Please draw the hub that joins a swinging steel arm to the output shaft of a wrist exerciser. Heights are from the top of the upper bearing's inner ring, on the shaft's axis.

- Shaft: 15 mm, up to 13.5 mm, with a 5 mm wide key from 1.5 to 13.5 mm that reaches 9.5 mm from the axis, on the side away from the arm's bar.
- Inner ring: 17.9 mm outside. The hub presses on it with 1850 N and must not touch the outer ring, which begins at 18.4 mm across.
- Chassis plate round the bearing: 22 mm hole, top at 1 mm.
- Housing roof: top at 4 mm, with a 36 mm hole. A felt dust ring on it, 40 to 52 mm across, stands up to 4.7 mm.
- Arm: 5 mm thick, with an eye 37 mm across and a bar 22 mm wide. Its top is at 14 mm, and three M4 x 12 countersunk screws sit in it at 13 mm radius, 120 degrees apart, one of them toward the bar.

The drive gives up to 6 N m, and the load on the grip tilts the arm with up to 10 N m. It is seen, touched and wiped. Quantity: 150 a year.

Three things meet here: clamping force, torque and a dust seal. I turn the hub from 6061-T6, mill and broach it, and anodise it against wiping.

It steps outward as it rises. An 18 mm foot stands on the inner ring alone and carries the 1850 N at about 34 MPa. Above the plate it widens to 34 mm, which passes the roof's hole with 1 mm to spare. That step puts 7.5 mm of metal under the arm, so the M4 screws find 7 mm of thread. The top disc is 58 mm across. It covers the felt by 3 mm all round and presses it by 0.2 mm.

The arm lies in a pocket 5 mm deep with 0.3 mm of play, flush with the top. The pocket's floor and the screws take the tilt. The keyway runs right through, so one key drives the hub and the arm's steel eye together. The rim is rounded to 2 mm for the hand.

The part in build123d (millimetres):

```python
"""Hub. Heights count from the table top: the top of the bearing's inner ring is at z = 41. The arm's bar points to +x."""

import math
from build123d import *

EDGE = 0.4  # chamfer on the lower outer edges of the 34 mm step and the top disc
PLATE_T, LOWER_Z, GAP = 6, 11, 19
DECK_Z = LOWER_Z + PLATE_T
UPPER_Z = DECK_Z + GAP
ROOF_Z = UPPER_Z + PLATE_T
UPPER_BEARING = (15, 24, 5)
SHAFT_D = UPPER_BEARING[0]
SHOULDER_D = 18
KEY = 5
KEYWAY_TO = 9.8
HUB_D, HUB_Z, HUB_TOP, HUB_EDGE_R, HUB_BOSS_D = 58, 45.5, 55, 2, 34
HUB_FOOT, HUB_BOSS_Z = UPPER_Z + UPPER_BEARING[2], ROOF_Z + 0.5
BAR_T = 5
ARM_W = 22
EYE_D = 37
POCKET_PLAY = 0.3
ARM_Z = HUB_TOP - BAR_T
ARM_SCREW_R = 13
UPRIGHT_R = 145
ARM_SCREWS = [(ARM_SCREW_R * math.cos(math.radians(a)), ARM_SCREW_R * math.sin(math.radians(a))) for a in (0, 120, 240)]
BOSS_L = 9
COLLAR_R = UPRIGHT_R + BOSS_L


def chamfered(points):
    """A closed profile whose corners (r, z, size) are chamfered."""
    out = []
    for before, (r, z, *size), after in zip([points[-1], *points], points, [*points[1:], points[0]]):
        ends = [Vector(r, z) + (Vector(*other[:2]) - Vector(r, z)).normalized() * size[0] for other in (before, after)] if size else [Vector(r, z)]
        out += [(end.X, end.Y) for end in ends]
    return out


def half_section(points):
    """The sketch that is revolved about z for a turned piece."""
    with BuildSketch(Plane.XZ) as section:
        Polygon(*chamfered(points), align=None)
    return section.sketch


def keyway(top):
    """The cut of a hub's keyway, on the -x side of the bore."""
    return Solid.make_box(KEYWAY_TO, KEY, top, Plane((-KEYWAY_TO, -KEY / 2, 0)))


HUB_PROFILE = [(SHAFT_D / 2, HUB_FOOT, 0.3), (SHOULDER_D / 2, HUB_FOOT), (SHOULDER_D / 2, HUB_BOSS_Z), (HUB_BOSS_D / 2, HUB_BOSS_Z, EDGE), (HUB_BOSS_D / 2, HUB_Z),
               (HUB_D / 2, HUB_Z, EDGE), (HUB_D / 2, HUB_TOP), (SHAFT_D / 2, HUB_TOP)]


def arm_plan(play=0.0):
    """The arm's eye and bar from above."""
    with BuildSketch() as plan:
        Rectangle(COLLAR_R + 1, ARM_W + 2 * play, align=(Align.MIN, Align.CENTER))
        Circle(EYE_D / 2 + play)
    return plan.sketch


with BuildPart() as hub:
    revolve(half_section(HUB_PROFILE), Axis.Z)
    fillet(hub.edges().filter_by(GeomType.CIRCLE).group_by(Axis.Z)[-1].sort_by(SortBy.RADIUS)[-1], HUB_EDGE_R)
    extrude(Plane.XY.offset(ARM_Z) * arm_plan(POCKET_PLAY), BAR_T, mode=Mode.SUBTRACT)
    with Locations(*[(x, y, ARM_Z) for x, y in ARM_SCREWS]):
        Hole(2)
    add(keyway(HUB_TOP), mode=Mode.SUBTRACT)

result = hub.part
```
